- The carrier joins a bought swivel castor to the two vertical screws on which it slides against springs.
- Datum: the castor's swivel axis, on the carrier's underside.
- Castor: top plate 100 x 85, M8 holes at x ±40, y ±30. Up to three 2 mm shims lie between. The wheel trails 38 mm from the swivel axis, in any direction.
- Slide screws: at x ±68, y 0, with a 16 mm shoulder resting on top and an M12 end with its nut below. Their guides are welded in, so their pitch varies by a few tenths.
- On top, round each screw: a 28 mm buffer ring inside a spring of 42 mm outside diameter.
- Worst load: 2.9 kN from the castor, taken by the two buffers.
- Wet floors and cleaning; 400 a year.

The load goes from the castor in the middle to buffers 68 mm either side, so this is a short beam in bending. I cut it from 10 mm S355 plate. When the wheel trails toward one buffer, that one takes 2.9 kN x (68 + 38)/136 = 2.26 kN. Even if the castor's whole force and tilting moment came in at the centre, 2.26 kN x 68 mm over 84 x 10²/6 = 1400 mm³ gives 110 MPa, under a third of the steel's yield strength of 355 MPa.

The outline follows what stands on it. It is 84 mm deep over the castor's plate and tapers to ends 184 mm apart, which leaves 3 mm outside each spring.

The M12 holes are 12.5 mm. The screws can find their guides first and are tightened afterwards, so the slide doesn't bind. The castor's four M8 screws are countersunk in the top face.

The piece sits low beside the wheels, so it is zinc plated. It has no welds, and can be unbolted to take out a shim.

The model, in CadQuery:

```python
"""Castor carrier."""

import cadquery as cq

CLEAR = {3: 3.4, 4: 4.5, 5: 5.5, 6: 6.6, 8: 9, 10: 11, 12: 13.5}  # ISO 273 clearance holes
CASTOR_SINK = 18.2


def grid(xs, ys):
    return [(x, y) for x in xs for y in ys]


def both(x):
    return -x, x


CASTOR_SCREWS = grid(both(40), both(30))
CARRIER_T = 10
GUIDE_X = 68
SHOULDER_HOLE = 12.5  # the shoulder screws find their guides before their nuts clamp them


def mirrored(*half):
    """The corners of the outline of which these are the right half."""
    return [*half, *[(-x, y) for x, y in reversed(half)]]


carrier = (
    cq.Workplane("XY")
    .polyline(mirrored((47, -42), (GUIDE_X + 24, -16), (GUIDE_X + 24, 16), (47, 42)))
    .close()
    .extrude(CARRIER_T)
    .edges("|Z and (<X or >X)")
    .fillet(10)
    .edges("|Z and (<Y or >Y)")
    .fillet(12)
    .faces(">Z")
    .workplane(origin=(0, 0, CARRIER_T))
    .pushPoints(grid(both(GUIDE_X), (0,)))
    .hole(SHOULDER_HOLE)
    .faces(">Z")
    .workplane(origin=(0, 0, CARRIER_T))
    .pushPoints(CASTOR_SCREWS)
    .cskHole(CLEAR[8], CASTOR_SINK, 90)
)

result = carrier
```
